Three distance sensors stand side by side on a robot's nose, each on its own plastic foot with one screw. A tie is wanted so that a knock on one is shared by all, and so that the three feet can be fitted as a set. Positions are ahead of the axle and from the centre line; heights are above the board the feet stand on.
- Each foot is 10 mm wide, with a groove 1.3 mm wide through it, open downwards, its rounded top centred 3.8 mm high. The groove flares towards both ends.
- Middle groove: straight across, 69.5 mm ahead.
- Outer grooves: through points 20.6 mm to each side and 65.5 mm ahead, turned 70° from crosswise, rear end outwards.
- The board carries parts up to 2.8 mm high between the feet.
- In a crash each sensor pushes with 3.5 N.
- Once a year, one piece.

All three grooves lie at one height, so a single flat-bent wire can run through them. I take 1.2 mm mild steel, which leaves 0.05 mm a side for glue and bends easily by hand. Tinned, it does not rust indoors. Its underside is 3.2 mm above the board and clears the parts there.

The lines of the grooves meet 19.1 mm from the centre line, so the wire has two bends of 70° there. Each bend lies close to its outer foot, in the groove's flare, and its centre-line radius of 2.6 mm fits that flare. Beyond the middle of each outer foot the wire runs on for 4 mm and ends inside the foot's width, so no sharp end stands out.

Along the wire, 3.5 N on 1.13 mm² is 3 MPa. A push across the wire bends it, and that counts for more. The middle foot's whole 3.5 N, held at the two bends 38.2 mm apart, gives 33 N·mm, which is 197 MPa on a section modulus of 0.17 mm³; mild steel yields at about 235 MPa. An outer foot's whole push across the middle stretch, on an arm of 19.1 mm, would give 67 N·mm and 394 MPa, and bend the wire for good. So the wire only shares a knock, and each foot needs its own screw tight. The feet's own screws still carry most of the tilting load.

The part in CadQuery (millimetres):

```python
"""Ranger brace. Ties the three feet together.

z = 0 is the wire's centre, 3.8 above the board; y = 0 is the axle, and -y points ahead.
"""

import math

import cadquery as cq

FRONT_RANGER_Y = -71
SIDE_RANGER_X = 22
SIDE_RANGER_Y = -66
SIDE_ANGLE = 70
WIRE_BEND_R = 2.6
BRACE_D = 1.2
BRACE_Y = 1.5
BRACE_END = 4

cos_a = math.cos(math.radians(SIDE_ANGLE))
sin_a = math.sin(math.radians(SIDE_ANGLE))

# The brace runs BRACE_Y behind each ranger
side_x = SIDE_RANGER_X - BRACE_Y * sin_a
side_y = SIDE_RANGER_Y + BRACE_Y * cos_a
end_x = side_x + BRACE_END * cos_a
end_y = side_y + BRACE_END * sin_a
corner_y = FRONT_RANGER_Y + BRACE_Y
corner_x = side_x + (corner_y - side_y) * cos_a / sin_a

# Each bend starts and ends this far from its corner
setback = WIRE_BEND_R * math.tan(math.radians(SIDE_ANGLE / 2))
front_x = corner_x - setback
bend_x = corner_x + setback * cos_a
bend_y = corner_y + setback * sin_a

path = (
    cq.Workplane("XY")
    .moveTo(-end_x, end_y)
    .lineTo(-bend_x, bend_y)
    .tangentArcPoint((-front_x, corner_y), relative=False)
    .lineTo(front_x, corner_y)
    .tangentArcPoint((bend_x, bend_y), relative=False)
    .lineTo(end_x, end_y)
)
d = BRACE_D

start = cq.Plane(origin=(-end_x, end_y, 0), xDir=(0, 0, 1), normal=(cos_a, -sin_a, 0))
result = cq.Workplane(start).circle(d / 2).sweep(path)
```
